A swimming robot's fin is a silicone skin 1 mm thick, laid over swinging aluminium rays, and each ray needs something to hold the skin down on it. The ray's top edge is 7.94 mm wide and ends 242 mm from its pivot. It has M3 threads at 60, 118, 176 and 232 mm from the pivot, and the skin covers it from 45 to 240 mm, in one layer or two.

In a hard stroke the skin pulls with about 17 N, spread along the ray. Torn skin is changed on the quay by hand, so the part gets handled wet and mustn't cut fingers or silicone. Sea water; 24 a year.

Screws alone would hold 1 mm silicone at four points and let it lift between them, so a strip spreads their grip along the whole ray. It runs from 45 to 241 mm, just past the skin's outer edge, and is 8 mm wide like the ray.

Thickness follows from the gaps between screws, 58 mm at most. The skin's 17 N over 196 mm puts about 5 N on one gap, and the strip bends most over its screws, where a hole and the chamfers leave 3.4 mm of its width at the faces. There 1.52 mm sheet sees at most 5 × 58 / 8 / (3.4 × 1.52² / 6) = 28 MPa. That is little for 5052-H32, a sheet that also stands sea water well once anodised.

The strip is laser-cut flat with its four 3.4 mm holes, so one shape serves every ray, over one layer of skin or two. The corners have 2 mm radii, and the rim is chamfered 0.3 mm on both faces, so that neither fingers nor silicone meet a sharp edge there. The four holes are chamfered 0.3 mm on both faces too: left square, their lower edges would press on the skin right at its own screw holes, where a tear starts easily.

The part in CadQuery (millimetres):

```python
"""Clamp strip. Its rim and holes are chamfered on both faces, for hands and the membrane."""

import cadquery as cq

EDGE_BREAK = 0.3  # chamfer on the rim and the holes
RAY_L = 242
RAY_SCREWS = (60, 118, 176, 232)
STRIP_T = 1.52
SKIN_SPAN = (45, 240)
CLEARANCE = {3: 3.4, 4: 4.5, 5: 5.5, 6: 6.6}

x0, x1 = SKIN_SPAN[0], RAY_L - 1

result = (
    cq.Workplane("XY")
    .center((x0 + x1) / 2, 0)
    .rect(x1 - x0, 8)
    .extrude(STRIP_T)
    .edges("|Z")
    .fillet(2)
    .faces(">Z")
    .workplane(origin=(0, 0, STRIP_T))
    .pushPoints([(r, 0) for r in RAY_SCREWS])
    .hole(CLEARANCE[3])
    # after the holes, so that their edges are broken too
    .faces("|Z")
    .edges()
    .chamfer(EDGE_BREAK)
)
```
